On the front of a robot's base, a terminal box must keep a relay board of 320 × 110 mm and three terminal strips of 180 × 44 × 44 mm dry and clean to IP54 in a welding shop. The board has two rows of five holes for M3 screws, 75 mm apart in the row and 100 mm between rows; each strip has two holes for M4 studs, 160 mm apart. Take the middle of the box's back as datum, with places given as across/up in mm, across counted to the left as seen from the front. The base wall has M8 threads at ±200/−190 and ±200/100.

Cables enter through the back: M48 at −150/−20; M32 at −150/−115, 125/−58 and 205/−138; M40 at 215/−58 and 170/22; a 20 mm grip at 135/−138. Two switch leads at ±225/205, also in 20 mm grips, come over the base's deck, whose top is at 167. The foot plate lies 272 mm below the datum. A lid with a foam gasket closes the front. Yearly need: 150.

IP54 asks for a closed shell with one even rim, so this is a single tray of 2 mm DC01 sheet, laser-cut, folded on four sides and welded tight at the corners. The lid's gasket then meets an unbroken edge.

It measures 472 mm high, 514 mm wide and 86 mm deep. Over the 44 mm strips that leaves 40 mm for bending wires. The top stands above the deck, so the two switch leads pass straight in over it. The bottom stays 36 mm clear of the foot plate.

All cable holes are in the back, away from the spatter; those for threaded glands are 0.5 mm over the thread. Four 9 mm holes take the wall's M8 screws. A bare screw head does not seal such a hole, so under each head goes a 16 mm steel washer faced with EPDM, its rubber on the sheet, to keep the box at IP54. Through this 3 mm washer and the 2 mm sheet, an M8 × 16 screw reaches 11 mm into the wall's thread. Ten 4.2 mm holes take pressed standoffs for the board; six 4 mm holes and one of 6 mm take studs for the strips and earth. Four 5.4 mm holes in the side walls, 10 mm behind the rim, take clinch nuts for the lid, so its screws do not pierce the gasket.

The part in build123d (millimetres):

```python
"""Base box. The middle of its back is the origin: X is up, Y across (to the left as seen from the front) and Z toward the lid."""

import math
from collections import namedtuple
from build123d import *

CLEAR = {3: 3.4, 4: 4.5, 5: 5.5, 6: 6.6, 8: 9, 10: 11, 12: 13.5, 16: 17.5}
SHEET, SHEET_R, CORNER_GAP, WELD_GAP, CLINCH_HOLE = 2, 2, 0.5, 0.2, 5.4
X, Y, Z = Vector(1, 0, 0), Vector(0, 1, 0), Vector(0, 0, 1)
UPRIGHT = (Align.CENTER, Align.CENTER, Align.MIN)
CENTRE = ((0, 0),)
SIDES = (-1, 1)  # near, far


def sin(angle):
    return math.sin(math.radians(angle))


def tan(angle):
    return math.tan(math.radians(angle))


def both(*places):
    """Places, and their mirror images across the first axis."""
    return [(u, side * v) for u, v in places for side in SIDES]


def level(z, way=1):
    return Plane((0, 0, z), X, Z * way)


def outline(corners, on=Plane.XY):
    """A face through corners (u, v) or (u, v, radius)."""
    points, arcs, ends = [Vector(c[0], c[1]) for c in corners], [], []
    for k, corner in enumerate(corners):
        here, r = points[k], corner[2] if len(corner) > 2 else 0
        back, ahead = (points[k - 1] - here).normalized(), (points[(k + 1) % len(points)] - here).normalized()
        half = back.get_angle(ahead) / 2
        ends.append((here + back * (r / tan(half)), here + ahead * (r / tan(half))))
        if r:
            arcs.append(Edge.make_three_point_arc(ends[-1][0], here + (back + ahead).normalized() * (r / sin(half) - r), ends[-1][1]))
    lines = [Edge.make_line(a[1], b[0]) for a, b in zip(ends, ends[1:] + ends[:1]) if (a[1] - b[0]).length > 1e-6]
    return on * Face(Wire(lines + arcs))


def oblong(u0, u1, v0, v1, r=0):
    return [(u0, v0, r), (u1, v0, r), (u1, v1, r), (u0, v1, r)]


def prism(corners, on, amount, taper=0, mode=Mode.ADD):
    extrude(outline(corners, on), amount, dir=on.z_dir, taper=taper, mode=mode)


def rod(d, z0, z1, on=Plane.XY, at=CENTRE, mode=Mode.ADD):
    with Locations(*[on.location * Pos(u, v, min(z0, z1)) for u, v in at]):
        Cylinder(d / 2, abs(z1 - z0), align=UPRIGHT, mode=mode)


def block(x0, x1, y0, y1, z0, z1, mode=Mode.ADD):
    with Locations(((x0 + x1) / 2, (y0 + y1) / 2, (z0 + z1) / 2)):
        Box(abs(x1 - x0), abs(y1 - y0), abs(z1 - z0), mode=mode)


def strip(corners, t, r):
    """The section of a bent strip whose middle line runs through corners; r inside, unless a corner gives its own."""
    points, left, right = [Vector(c[0], c[1]) for c in corners], [], []
    for k, here in enumerate(points):
        a = (here - points[k - 1] if k else points[1] - here).normalized()
        b = (points[k + 1] - here if k < len(points) - 1 else a).normalized()
        out, turn = Z.cross(a + b) / (1 + a.dot(b)) * (t / 2), a.cross(b).Z
        inside = corners[k][2] if len(corners[k]) > 2 else r
        radii = (0, 0) if abs(turn) < 1e-6 else (inside, inside + t) if turn > 0 else (inside + t, inside)
        left.append(((here + out).X, (here + out).Y, radii[0]))
        right.append(((here - out).X, (here - out).Y, radii[1]))
    return right + left[::-1]


Tray = namedtuple("Tray", "w h walls holes")


def tray_wall(tray, wall):
    """The outer face of a wall: its second axis is Z."""
    way = (X, Y, -X, -Y)[wall]
    return Plane(way * (tray.h if wall % 2 else tray.w) / 2, Z.cross(way), way)


def wall_half(tray, wall):
    """Past its bend a wall runs on to its neighbour's inner edge. Each corner is welded tight, with its relief, and dressed; the beads are not drawn"""
    return (tray.w if wall % 2 else tray.h) / 2 - SHEET - WELD_GAP


def fold(tray):
    back = SHEET + SHEET_R
    block(back - tray.w / 2, tray.w / 2 - back, back - tray.h / 2, tray.h / 2 - back, 0, SHEET)
    for wall, height in enumerate(tray.walls):
        face, length = tray_wall(tray, wall), (tray.w if wall % 2 else tray.h) - 2 * (back + CORNER_GAP)
        section = strip([(-back - 1, SHEET / 2), (-SHEET / 2, SHEET / 2), (-SHEET / 2, height)], SHEET, SHEET_R)
        prism(section, Plane(face.origin + face.x_dir * length / 2, face.z_dir, -face.x_dir), length)
        prism(oblong(-wall_half(tray, wall), wall_half(tray, wall), back if height > 0 else -SHEET_R, height), face.offset(-SHEET), SHEET)
    for wall, u, v, d in tray.holes:
        rod(d, -SHEET - 1, 1, level(0, 1).offset(SHEET) if wall is None else tray_wall(tray, wall), [(u, v)], Mode.SUBTRACT)


BASE_MOTOR_Z = 250
GLAND_HOLE, SWITCH_GLANDS = 20, both((205, 225))
BASE_BOX_Z, BASE_BOX_SCREWS = 388, both((-190, 200), (100, 200))  # height from the box's middle, y; each screw has a sealing washer under its head
FITTING_HOLE = 48.5
SIGNAL_D = 20
MOTOR_LEAD_D = 18
Gland = namedtuple("Gland", "thread flats cable")
POWER_GLAND, FEEDBACK_GLAND, TRUNK_GLAND, MOTOR_GLAND = Gland(40, 46, 26), Gland(40, 46, 22), Gland(32, 36, SIGNAL_D), Gland(32, 36, MOTOR_LEAD_D)
GLAND_PLAY = 0.5
BASE_BOX_CABLES = {"power trunk": (-20, -150, FITTING_HOLE, 90), "feedback trunk": (-115, -150, TRUNK_GLAND.thread + GLAND_PLAY, 60),
                   "power": (-58, 215, POWER_GLAND.thread + GLAND_PLAY, 60), "feedback": (22, 170, FEEDBACK_GLAND.thread + GLAND_PLAY, 60), "control": (-58, 125, TRUNK_GLAND.thread + GLAND_PLAY, 50),
                   "motor": (BASE_MOTOR_Z - BASE_BOX_Z, 205, MOTOR_GLAND.thread + GLAND_PLAY, 50), "resolver": (BASE_MOTOR_Z - BASE_BOX_Z, 135, GLAND_HOLE, 32)}
BOARD_HOLES = both(*[(75 * k, 50) for k in range(-2, 3)])
BOARD_UP = 150
STANDOFF_D = 4.2
STUD_D = 4
STRIP_STUDS = [(-80, 0), (80, 0)]
BASE_STRIPS = [(-20, y) for y in (-60, 0, 60)]
EARTH_D = 6
BASE_EARTH = (-150, -60)
LID_SCREW_IN = 10


def stud_holes(strips, earth):
    return [(None, x + u, y + v, STUD_D) for x, y in strips for u, v in STRIP_STUDS] + [(None, *earth, EARTH_D)]


BASE_BOX_DEPTH, BASE_LID_SCREWS = 86, [(wall, u) for wall in (1, 3) for u in (-200, 200)]
BASE_BOX = Tray(472, 514, [BASE_BOX_DEPTH] * 4, [(None, *at, CLEAR[8]) for at in BASE_BOX_SCREWS] + [(None, *hole[:3]) for hole in BASE_BOX_CABLES.values()]
               + [(None, BOARD_UP - v, u, STANDOFF_D) for u, v in BOARD_HOLES] + [(None, *at, GLAND_HOLE) for at in SWITCH_GLANDS] + stud_holes(BASE_STRIPS, BASE_EARTH)
               + [(*at, BASE_BOX_DEPTH - LID_SCREW_IN, CLINCH_HOLE) for at in BASE_LID_SCREWS])
tray = BASE_BOX

with BuildPart() as part:
    fold(tray)

result = part.part
```
